The right side of a robot's upper arm joins shoulder and elbow, 104.5 mm apart, and also takes a second servo's torque through gear teeth. At the shoulder axis, the datum, it bolts to a servo horn with an 8.2 mm hub and four M3 threads on a 14 mm circle. A module 2 gear of 13 teeth runs 26 mm from that axis; its mesh travels from 151 to 259 degrees round from the arm's line, by the underside. Each servo stalls at 2.5 N m. The elbow's servo, 40 x 20.5 mm with M4 ear screws on 48.5 x 10 mm, has its shaft 48.2 mm along and 3.8 mm down; its body rises 14 degrees toward the elbow. The body goes in through the plate, and with it the hood on its lead, 4.6 mm wide and standing 2 mm out of the end nearer the shaft. The elbow carries a drum with a 12.85 mm spigot and three M3 screws on a 21.6 mm circle. M3 standoffs sit at (29.2, 13.1), (80.8, 20.1), (92.7, 6.0) and (102.4, 13.1), along and up. The first two carry a cover whose back folds over the plate; the underside of that back runs from (10.0, 15.1) to (90.9, 25.3). Yearly: 1,000.

Cutting the teeth into the arm plate saves a separate gear and its joint. The plate stays flat, so it can be 6061-T6: 2 mm sheet, laser-cut, then drilled and tapped.

At 26 mm centres the gear has 13 teeth on the full circle. A stalled servo loads one tooth with 2.5 / 0.013 = 192 N, which gives 185 MPa at the root, against about 275 MPa yield. The mesh sweeps 108 degrees; seven teeth cover that with some to spare, and the rest of the rim runs into the arm. Backlash is 0.25 mm.

An 8.25 mm bore centres the plate on the horn's hub, so the teeth run true to the shaft. At the elbow a 34 mm round end has a 13 mm hole for the drum's spigot and three M3 threads. The elbow servo sits in a window with 0.25 mm play all round, its ears on four M4 threads. The standoff holes are 3.2 mm.

The part in build123d (millimetres):

```python
"""Gear plate. Right side of the upper arm; its lower end is the upper shoulder gear.

The shoulder's axis is the y axis; the elbow lies toward -x, up is +z, and the plate fills y = -29 to -27.
"""

import math
from build123d import *

UPPER_ARM = 104.5
ELBOW = (-UPPER_ARM, 0)
SHEET = 2
M2, M25, M3, M4 = 2, 2.5, 3, 4  # tapped holes; in 2 mm sheet, which strips first, M3 takes 0.4 N m and M4 0.7 N m
FREE = {M2: 2.2, M25: 2.7, M3: 3.2, M4: 4.3}  # clearance holes
SERVO_L, SERVO_W, SERVO_END = 40, 20.5, 10  # the shaft is SERVO_END from the nearer end
SERVO_MID = SERVO_END - SERVO_L / 2
SERVO_EAR = 2.5
SERVO_SHAFT = 17
EAR_PITCH = (48.5, 10)
EAR_HOLES = [(SERVO_MID + i * EAR_PITCH[0] / 2, k * EAR_PITCH[1] / 2) for i in (1, -1) for k in (1, -1)]
HORN_HUB = 8.2
HORN_CIRCLE = 14
HORN_PLAY = 0.05  # of a horn's rim or hub in the bore that centres it
SEAT, RIB_REACH = 0.25, 4.2  # play round a servo's case; a notch's reach beyond the case where none is given
CARRIER_R = -14.5  # y of each plate's right (R) or left (L) face
MODULE, TEETH, TOOTH_TIP, TOOTH_ROOT, BACKLASH = 2, 13, 14.8, 10.8, 0.25  # radii; contact ratio 1.3
GEAR_CENTRES = MODULE * TEETH
TOOTH_STEP = 360 / TEETH
ARM_TOOTH = 84
ARM_TEETH = 7
ARM_R = CARRIER_R + SERVO_EAR - SERVO_SHAFT + SHEET
BACK, BACK_SLOPE, BACK_L = (-9.7, 17.1), -7.2, 81.6  # lower end of the cover's back, its slope and length
COVER_POSTS = [(-80.8, 20.1), (-29.2, 13.1)]
ELBOW_SERVO, ELBOW_TILT = (-48.2, -3.8), -14
ARM_EDGE = [(-105, 17.6, 1), (-106.5, 15.3, 0.5), (-104.5, 0), (-92, -10.5, 3), (-78, -11, 2), (-73.5, -14.5, 1), (-73.3, -21, 1), (-68, -23.3, 1), (-63, -17.5, 2),
            (-46, -20, 3), (-33, -22, 3), (-25, -19.5, 3), (-7, -12, 2), (-2.5, -10), (0, 0), (-1.3, 11.5, 1)]
ARM_BOSS, ARM_NOTCHES, ARM_TAB_HOLE = 17, (200, 232), (-69.3, -19)
DRUM_CIRCLE = 21.6
DRUM_PHASE = 54
REGISTER = (13, 1.2)
STAY_CIRCLE = 13.3
STAY_ANGLES = (81, 27)


def step(origin, angle, along, across=0):
    """The point that lies along and across a line through origin at that angle."""
    c, s = math.cos(math.radians(angle)), math.sin(math.radians(angle))
    return (origin[0] + along * c - across * s, origin[1] + along * s + across * c)


def ring_of(diameter, count, start=0, centre=(0, 0)):
    return [step(centre, start + 360 * k / count, diameter / 2) for k in range(count)]


def on_elbow(u, v, *radius):
    return (*step(ELBOW_SERVO, ELBOW_TILT, u, v), *radius)


O = (0, 0)
STAY_POSTS = [step(O, a, STAY_CIRCLE) for a in STAY_ANGLES]


def outline(rows):
    """A closed outline through the rows, each corner rounded to its radius."""
    points = [Vector(*row[:2]) for row in rows]
    corners = []
    for k, row in enumerate(rows):
        p, before, after = points[k], points[k - 1] - points[k], points[(k + 1) % len(rows)] - points[k]
        a, b = before.normalized(), after.normalized()
        half = math.acos(max(-1, min(1, a.dot(b)))) / 2
        if len(row) < 3 or half > 1.55:
            corners.append((p, None, p))
            continue
        run = min(row[2] / math.tan(half), 0.48 * before.length, 0.48 * after.length)
        corners.append((p + a * run, p + (a + b).normalized() * run * (1 - math.sin(half)) / math.cos(half), p + b * run))
    edges = []
    for (start, middle, end), following in zip(corners, corners[1:] + corners[:1]):
        if middle is not None:
            edges.append(Edge.make_three_point_arc(start, middle, end))
        edges.append(Edge.make_line(end, following[0]))
    face = Face(Wire(edges))
    return face if face.normal_at().Z > 0 else -face


def side(y):
    """The sketch plane of a side plate whose right face lies at y."""
    return Plane.XZ.offset(-y)


def holes(points, diameter):
    with Locations(*points):
        Circle(diameter / 2, mode=Mode.SUBTRACT)


def slots(points, length, width, angle=0):
    with Locations(*points):
        SlotOverall(length, width, rotation=angle, mode=Mode.SUBTRACT)


def servo_window(origin, angle, notch=2.6, reach=RIB_REACH, aside=0):
    """The cut-out for a standard servo, with a notch at each end, here to pass the hood on its lead; aside moves all its play to one side."""
    with Locations(Location(step(origin, angle, SERVO_MID), angle)):
        with Locations((0, aside)):
            Rectangle(SERVO_L + 2 * SEAT, SERVO_W + 2 * SEAT, mode=Mode.SUBTRACT)
        RectangleRounded(SERVO_L + 2 * reach, notch, 1.2, mode=Mode.SUBTRACT)


def tooth_gap(angle):
    """The gap between two involute teeth, centred on that angle."""
    pitch = GEAR_CENTRES / 2
    base = pitch * math.cos(math.radians(20))
    involute = lambda r: math.tan(math.acos(base / r)) - math.acos(base / r)
    half = lambda r: TOOTH_STEP / 4 + math.degrees(BACKLASH / 4 / pitch + involute(r) - involute(pitch))
    at = lambda r, a: Vector(*step(O, angle + a, r))
    flanks = [[at(r, way * half(r)) for r in (base, (base + TOOTH_TIP) / 2, TOOTH_TIP + 0.2)] for way in (1, -1)]
    roots = [at(TOOTH_ROOT + 0.45, way * half(base)) for way in (1, -1)]
    edges = [Edge.make_three_point_arc(roots[0], at(TOOTH_ROOT, 0), roots[1])]
    for flank, root in zip(flanks, roots):
        edges += [Edge.make_line(root, flank[0]), Edge.make_three_point_arc(*flank), Edge.make_line(flank[2], at(TOOTH_TIP + 1, 0))]
    face = Face(Wire.combine(edges)[0])
    return face if face.normal_at().Z > 0 else -face


top = [step(BACK, BACK_SLOPE, along, -SHEET - 0.3) for along in (0.5, -BACK_L)]
with BuildPart() as plate:
    with BuildSketch(side(ARM_R)):
        Circle(TOOTH_TIP)
        for k in range(ARM_TEETH + 1):
            add(tooth_gap(ARM_TOOTH - (k - 0.5) * TOOTH_STEP), mode=Mode.SUBTRACT)
        add(outline([*ARM_EDGE, (*top[0], 1), (*top[1], 1)]))
        with Locations(ELBOW):
            Circle(ARM_BOSS)
        for angle in ARM_NOTCHES:
            slots([step(ELBOW, angle, ARM_BOSS + 0.3)], 5, 3.6, angle + 90)
        servo_window(ELBOW_SERVO, ELBOW_TILT, notch=5.4, reach=2.6)
        holes([O], HORN_HUB + HORN_PLAY)
        holes(ring_of(HORN_CIRCLE, 4, 45), FREE[M3])
        holes([ELBOW], REGISTER[0])
        holes(ring_of(DRUM_CIRCLE, 3, DRUM_PHASE, ELBOW), M3)
        holes([on_elbow(*p) for p in EAR_HOLES], M4)
        holes([*COVER_POSTS, ARM_TAB_HOLE, *(step(ELBOW, 0, *p) for p in STAY_POSTS)], FREE[M3])
    extrude(amount=SHEET)

result = plate.part
```
